This is the floor of a cleaning robot that weighs 69 kg full. It lies level, and nearly everything stands on it or hangs from it. Positions are in mm from the robot's centre, x to the left, y to the rear.

- Wheel brackets, M5 from below: (±164, 56/76/162/194)
- Posts, M6: (±150,-167), (±140,214); door pin, M6: (-196,100)
- Nose bracket, M5: (±44/±66,-209); corner stays, M5: (±155,-206/-187)
- Lift rods, 10 mm, put in from above with eyes of 13 x 7 mm (14.8 mm across the corners): (-22,-92.5), (-70,216.5), (-98,-200)
- Guide shafts, 10 mm: (-150,-84), (12,-84), (±110,230), (-128,-188), (-172,-177)
- Blower exhaust, 60 mm: (88,-116)
- Tank feet, 38 mm: (±60,4); drain tap, 21 mm: (-150,5)
- Suction hoses, 28 mm: (-75,-51), (0,221)
- Shell pegs in 11 mm grommets, 20 mm above the underside: front x ±80; rear x ±40; left y -110/135; right y -110/77/135
- Pump, water valve, strainer, switchgear, charging contacts, guard magnets, brake release, water hose and cables: by their own patterns
- Damp indoor air; 4,000 a year

One sheet has to place wheels, posts and three lifts, so all their holes are cut in one setting. I use 3 mm S235, laser-cut, folded and powder-coated against the damp.

Five flanges, 30 mm high above the sheet, stiffen the edges. They also carry the shell's pegs in 11 mm holes, so the panels need no brackets of their own. The right flange is interrupted for 26 mm at the door pin, where a lug reaches out under the pin's foot.

A 3 mm sheet is thin for a thread. Where the screw comes from the far side and no nut can be held, the hole takes a press nut: 6.4 mm for M5 at the wheel brackets, 5.4 mm for M4 at guide bushes and blower. Posts have their own threads, so they get plain 6.6 mm holes.

The lift rods pass 15 mm holes and the shafts 11 mm holes, which leaves both free. The rods' eyes are another matter: 14.8 mm across the corners leaves them 0.2 mm, and 0.06 to 0.1 mm of powder coat all round the hole takes 0.12 to 0.2 mm of it, so they may jam. These three holes must grow to 15.5 mm; 3 mm of sheet then still stand between them and the actuators' screw holes. Hose and cable openings are wide enough for a rubber edge lining.

The part in CadQuery (millimetres):

```python
"""Base plate. x and y count from the robot's centre, z from the floor: the plate's underside lies at z = 162."""

import math
import cadquery as cq

SIDES = (1, -1)  # left, right
CLEAR = {3: 3.4, 4: 4.5, 5: 5.5, 6: 6.6}  # clearance holes
NUT_HOLE = {4: 5.4, 5: 6.4, 6: 8}
RELEASE = (-170, 28)
RELEASE_LEVER = (48, 130, 70)
PLATE = 3
BASE_Z = 162
BASE_TOP = BASE_Z + PLATE
POSTS = [(150, -167), (140, 214)]
BASE_FRONT, BASE_SIDE, BASE_BACK = -226, 197, 250  # where the base plate's flanges start
PEG_Z = 182
FRONT_PEGS, BACK_PEGS, FLANK_PEGS = (80, -80), (40, -40), {1: (-110, 135), -1: (77, 135)}
CARRIER_BOLTS = [(164, y) for y in (56, 76, 162, 194)]
NOSE_BOLTS = [(66, -209), (44, -209)]
CORNER_BOLTS = [(155, -206), (155, -187)]
LOOM_SLOT = (-10, -158)
WHEEL_SLOT = (108, -190)
WAYS = {"Loom": (72, 26), "Wheel": (38, 18), "Hose": (38, 38), "Feed": (16, 16)}  # sizes of the cable and hose openings, each lined with rubber
ACTUATOR_BOLTS = 26
BUSH_BOLTS = 29
DECK_GUIDES, SQUEEGEE_GUIDES, BRUSH_GUIDES = [(-150, -84), (12, -84)], [(110, 230), (-110, 230)], [(-128, -188), (-172, -177)]
DECK_ROD, SQUEEGEE_ROD, BRUSH_ROD = (-22, -92.5), (-70, 216.5), (-98, -200)
GALLERY = (-75.5, 108)
FEED_X = -115
DRY_PORT = (-75, -46)
CONTACT_X = 38
GUARD_MAGNETS = [(72, 243), (156, 220)]
CLEAN_FEET = [(60, 4), (-60, 4)]
DRAIN = (-150, 5)
FAN = (88, -116)
FAN_BOLT_R = 42
PUMP, VALVE, STRAINER, BREAKER, CONTACTORS = (-100, -130), (-112, -52), (-178, -66), (-178, -125), [(169, -140), (169, -108)]
DOOR_AXIS = (-196, 100)
CATCH_Y = -110
DOOR_LUG = (10, 13)


def polar(centre, radius, degrees):
    return centre[0] + radius * math.cos(math.radians(degrees)), centre[1] + radius * math.sin(math.radians(degrees))


def both(points):
    """The points and their mirror images across the robot's middle."""
    return [(side * x, y) for x, y in points for side in SIDES]


def oblong(centre, a, b, radius):
    """A block as thick as the plate, with rounded corners."""
    return cq.Workplane(origin=(*centre, BASE_Z)).rect(a, b).extrude(PLATE).edges("|Z").fillet(radius)


def pair(centre, distance, degrees=0):
    return [polar(centre, side * distance / 2, degrees) for side in SIDES]


def drills(points, d, plane="XY", origin=(0, 0, BASE_Z), depth=PLATE):
    return cq.Workplane(plane, origin=origin).pushPoints(points).circle(d / 2).extrude(depth)


def flange(centre, width, turn, height, t, corner=3):
    """A wall bent up from the plate's edge: inside radius t, height above the plate's top. It faces +y before its turn about z."""
    return (
        cq.Workplane("YZ")
        .moveTo(0, -t)
        .threePointArc(polar((0, t), 2 * t, -45), (2 * t, t))
        .lineTo(2 * t, height)
        .lineTo(t, height)
        .lineTo(t, t)
        .threePointArc(polar((0, t), t, -45), (0, 0))
        .close()
        .extrude(width / 2, both=True)
        .edges("|Y")
        .fillet(corner)
        .rotate((0, 0, 0), (0, 0, 1), turn)
        .translate((*centre, BASE_TOP))
    )


LIFTS = {"deck": (DECK_ROD, 0), "squeegee": (SQUEEGEE_ROD, 0), "brush": (BRUSH_ROD, 90)}  # each actuator, and how it is turned
GUIDES = {"deck": (DECK_GUIDES, 90), "squeegee": (SQUEEGEE_GUIDES, 0), "brush": (BRUSH_GUIDES, 90)}  # and the bushes of each lift
BUSHES = [(p, turn) for points, turn in GUIDES.values() for p in points]
ACTUATOR_SCREWS = [p for at, turn in LIFTS.values() for p in pair(at, ACTUATOR_BOLTS, turn)]
BUSH_SCREWS = [p for at, turn in BUSHES for p in pair(at, BUSH_BOLTS, turn)]
UNIT_SCREWS = pair(PUMP, 50) + pair(VALVE, 18) + pair(STRAINER, 18, 90) + pair(BREAKER, 30, 90) + [p for at in CONTACTORS for p in pair(at, 18, 90)]
FAN_SCREWS = [polar(FAN, FAN_BOLT_R, a) for a in (90, 210, 330)]
RELEASE_SCREWS = pair(RELEASE, 22, RELEASE_LEVER[1] - 90)
CONTACT_FEET = both([(CONTACT_X, 213), (CONTACT_X, 224)])
DRY_HOLE, WET_HOLE = (DRY_PORT[0], DRY_PORT[1] - 5), (0, 221)  # where the suction hoses pass the base plate
BASE_WAYS = [("Loom", LOOM_SLOT), ("Wheel", WHEEL_SLOT), ("Hose", DRY_HOLE), ("Hose", WET_HOLE), ("Feed", (FEED_X, GALLERY[0] - 4))]

edge = [(138, BASE_FRONT), (170, -210), (190, -176), (BASE_SIDE, -150), (BASE_SIDE, 186), (181, 216), (147, 239), (80, BASE_BACK)]
height, (pin_x, pin_y), (lug, gap) = PEG_Z + 13 - BASE_TOP, DOOR_AXIS, DOOR_LUG

plate = (
    cq.Workplane(origin=(0, 0, BASE_Z))
    .polyline(edge + [(-x, y) for x, y in edge[::-1]])
    .close()
    .extrude(PLATE)
)
plate = plate.edges("|Z").filter(lambda e: e.Center().y < -160).fillet(20)  # front corners
plate = plate.edges("|Z").filter(lambda e: e.Center().y > 180).fillet(10)  # back corners
plate = plate.union(oblong((pin_x + lug, pin_y), 4 * lug, 2 * lug, 5))

# flanges and their peg holes
plate = plate.union(flange((0, BASE_FRONT), 200, 180, height, PLATE))
plate = plate.union(flange((0, BASE_BACK), 116, 0, height, PLATE))
plate = plate.cut(drills([(x, PEG_Z) for x in FRONT_PEGS], 11, "XZ", (0, BASE_FRONT, 0), 10))
plate = plate.cut(drills([(x, PEG_Z) for x in BACK_PEGS], 11, "XZ", (0, BASE_BACK, 0), -10))
for side in SIDES:
    for start, end in [(-150, 150)] if side > 0 else [(-150, pin_y - gap), (pin_y + gap, 150)]:
        plate = plate.union(flange((side * BASE_SIDE, (start + end) / 2), end - start, -90 * side, height, PLATE))
    plate = plate.cut(drills([(y, PEG_Z) for y in FLANK_PEGS[side]], 11, "YZ", (side * BASE_SIDE, 0, 0), side * 10))
plate = plate.cut(drills([(CATCH_Y, PEG_Z)], 11, "YZ", (-BASE_SIDE, 0, 0), -10))

# holes through the plate
for points, d in (
    (both(CARRIER_BOLTS), NUT_HOLE[5]),
    (both(POSTS) + [DOOR_AXIS], CLEAR[6]),
    (both(NOSE_BOLTS + CORNER_BOLTS), CLEAR[5]),
    (ACTUATOR_SCREWS + UNIT_SCREWS, CLEAR[4]),
    (BUSH_SCREWS + FAN_SCREWS + CONTACT_FEET + RELEASE_SCREWS + both(GUARD_MAGNETS), NUT_HOLE[4]),
    ([at for at, _ in LIFTS.values()], 15),
    ([at for at, _ in BUSHES], 11),
    (CLEAN_FEET, 40),
    ([FAN], 64),
    ([DRAIN], 24),
):
    plate = plate.cut(drills(points, d))
for name, centre in BASE_WAYS:
    a, b = WAYS[name]
    plate = plate.cut(drills([centre], a) if a == b else oblong(centre, a, b, min(a, b) / 2 - 1))

result = plate
```
